A magnetic coupling drives each front wheel of an underwater crawler. This part is the fixed, watertight wall between its two rings of magnets, and the wheel runs on it. z is measured along the wheel axis from the part's open end.

- Inside: a rotor with 20 magnets, up to radius 35.3, ending at z = 36; 23 rpm.
- Outside: the hub's bore, 77 across, from z = 14 to 49.
- The wheel's plain bush: bore 68.26, from z = 40 to 45.2, with a thrust face at its end.
- Open end: sits on a flat cover with a spigot 71.94 x 2, an O-ring of mean diameter 87.3, and six M3 screws from inside on a 79 circle.
- Far end: a fixed shaft, 13.98 across, carries the wheel's second bush and an O-ring, and is clamped by an M12 nut inside and a 22 mm collar at z = 45.
- Wheel load 130 N; fresh water at 5 bar outside.
- 300 a year.

The wall must pass a magnetic field, so it can't be steel that magnets attract. I turn it from 6061 bar. With ten pole pairs at 23 rpm the field alternates at only 4 Hz, so losses in the aluminium stay small.

Between rotor and hub there are 3.2 mm. The tube takes 1.5 of them, from 72 to 75 mm in diameter, which leaves 0.7 mm inside and 1 mm outside. Water pressure puts 0.5 x 37.5 / 1.5 = 12.5 MPa into it.

The flange is 94 mm across and 10 thick, so that its six M3 threads, 7 mm deep, end blind and can't leak. The far end is an 8 mm floor with a 14 mm bore, long enough for the shaft's O-ring and a seat on both sides of it. A 68 mm journal round that floor carries the wheel. Journal and bore are cut in one chucking, so the wheel's two bearings line up.

The model, in OpenSCAD:

```openscad
/*
Drive housing. The sealed tube through whose wall the magnets drive the wheel.

Here z runs outward from the middle of the crawler, so the open end lies at z = 86 and the far end at z = 131.
*/

$fn = 192;
eps = 0.01;

M3_PITCH = 0.5;
M3_DEEP = 7;
CASE_X = 74;
LAND_T = 12;
CAN_X = CASE_X + LAND_T;
CAN_ID = 72;
CAN_OD = 75;
CAN_FLOOR = 123;
CAN_END = 131;
CAN_JOURNAL = 68;
CAN_FLANGE = 94;
CAN_BOLTS = 39.5;

function xy(p) = [p[0], p[1]];
function toward(a, b) = (b - a) / norm(b - a);

// Corners of an outline; a negative third number chamfers that corner.
function outline(points) = let (n = len(points)) [
    for (k = [0 : n - 1])
        let (
            p = points[k],
            here = xy(p),
            a = toward(here, xy(points[(k + n - 1) % n])),
            b = toward(here, xy(points[(k + 1) % n]))
        )
        each len(p) < 3 ? [here] : [here - a * p[2], here - b * p[2]]
];

// A turned piece from its half section (radius, z).
module spun(points) {
    rotate_extrude() polygon(outline(points));
}

// A blind tapped hole from z = 0 down, drilled deeper than its thread.
module tapped(d, pitch, depth) {
    core = (d - pitch) / 2;
    deep = depth + 2 * pitch;
    spun([[0, eps], [d / 2, eps], [d / 2, -depth], [core, -depth], [core, -deep], [0, -deep - 0.364 * core]]);
}

HOUSING_SECTION = [
    [CAN_ID / 2, CAN_X, -0.3],
    [CAN_FLANGE / 2, CAN_X, -0.3],
    [CAN_FLANGE / 2, CAN_X + 10, -1],
    [CAN_OD / 2, CAN_X + 10],
    [CAN_OD / 2, CAN_END - 5.5, -0.5],
    [CAN_JOURNAL / 2, CAN_END - 5.5],
    [CAN_JOURNAL / 2, CAN_END, -0.5],
    [7, CAN_END, -0.6],
    [7, CAN_FLOOR],
    [CAN_ID / 2, CAN_FLOOR]
];

module housing() {
    difference() {
        spun(HOUSING_SECTION);
        for (k = [0 : 5])
            rotate([0, 0, 60 * k])
                translate([CAN_BOLTS, 0, CAN_X])
                    rotate([180, 0, 0])
                        tapped(3, M3_PITCH, M3_DEEP);
    }
}

housing();
```
